- Plain bearing for a drone's rotor shaft, one above and one below the gear.
- Datum: the face by which it seats in the plastic, at z 0; the gear's side is up.
- Shaft: 1.5 mm, hardened and ground, 7,600 rpm.
- Seat: a moulded hole of 2.98 mm, at least 2.0 mm deep. The bush must stay in by itself.
- Gear hub, about 3.2 mm across, runs against the upper face at z 0.5.
- Load: about 0.45 N sideways. Along the shaft, up to 0.8 N from lift and gear teeth.
- Greased once at assembly; dust and knocks.
- Quantity: 1.6 million a year.

At 1.6 million a year, turning would waste time and brass, so the bush is headed from C260 wire, which is ductile enough for the flange and the pierced bore.

The bore is 1.55 mm, 0.05 mm over the shaft. Rubbing speed is π x 1.5 mm x 127 rev/s = 0.6 m/s. Pressure is 0.45 N / (1.5 x 2.2 mm) = 0.14 MPa, light work for greased brass.

The 3.0 mm body is 2.0 mm long and presses into the seat with 0.02 mm of interference. That alone won't keep it in: a moulded hole varies by more than 0.02 mm, and the plastic relaxes, so a smooth body would be loose in some seats. The body therefore has a straight knurl, 3.1 mm across its 24 ridges, which runs 1.5 mm down from the flange and bites into the plastic. Even in a hole 0.05 mm too wide, 3.1 - 3.03 = 0.07 mm of interference is left. The ridges lie along the axis, so the heading die can form them. A 0.3 mm chamfer at the body's end starts it straight. The flange, 3.8 mm across and 0.5 mm thick, sets the depth and gives the hub a metal face to run on, so the gear never rubs on the moulding. A second 0.3 mm chamfer, at the flange's end of the bore, guides the shaft in.

The part in CadQuery (millimetres):

```python
"""Bush. The flange's face at z = 0, the body below it."""

import cadquery as cq

BUSH_D = 3.0
BUSH_L = 2.0
BUSH_FLANGE_D = 3.8
BUSH_FLANGE_T = 0.5
BUSH_BORE = 1.55
BUSH_CHAMFER = 0.3
BUSH_KNURL_D = 3.1  # across the ridges
BUSH_KNURL_L = 1.5  # from the flange down
BUSH_KNURL_RIDGES = 24

flange = cq.Workplane("XY").circle(BUSH_FLANGE_D / 2).extrude(BUSH_FLANGE_T)
bush = (
    cq.Workplane("XY")
    .circle(BUSH_D / 2)
    .extrude(-BUSH_L)
    .faces("<Z")
    .edges()
    .chamfer(BUSH_CHAMFER)
    .union(flange)
    .faces(">Z")
    .workplane(origin=(0, 0, 0))
    .hole(BUSH_BORE)
    .faces(">Z")
    .edges(cq.selectors.RadiusNthSelector(0))
    .chamfer(BUSH_CHAMFER)
)

# a straight knurl, which bites into the seat; each ridge is rooted inside the body
ridge = cq.Wire.makePolygon(
    [
        cq.Vector(BUSH_KNURL_D / 2, 0, 0),
        cq.Vector(BUSH_D / 2 - 0.1, 0.15, 0),
        cq.Vector(BUSH_D / 2 - 0.1, -0.15, 0),
    ],
    close=True,
)
knurl = (
    cq.Workplane("XY")
    .polarArray(0, 0, 360, BUSH_KNURL_RIDGES)
    .eachpoint(lambda loc: ridge.moved(loc), useLocalCoordinates=True)
    .extrude(-BUSH_KNURL_L)
)

result = bush.union(knurl)
```
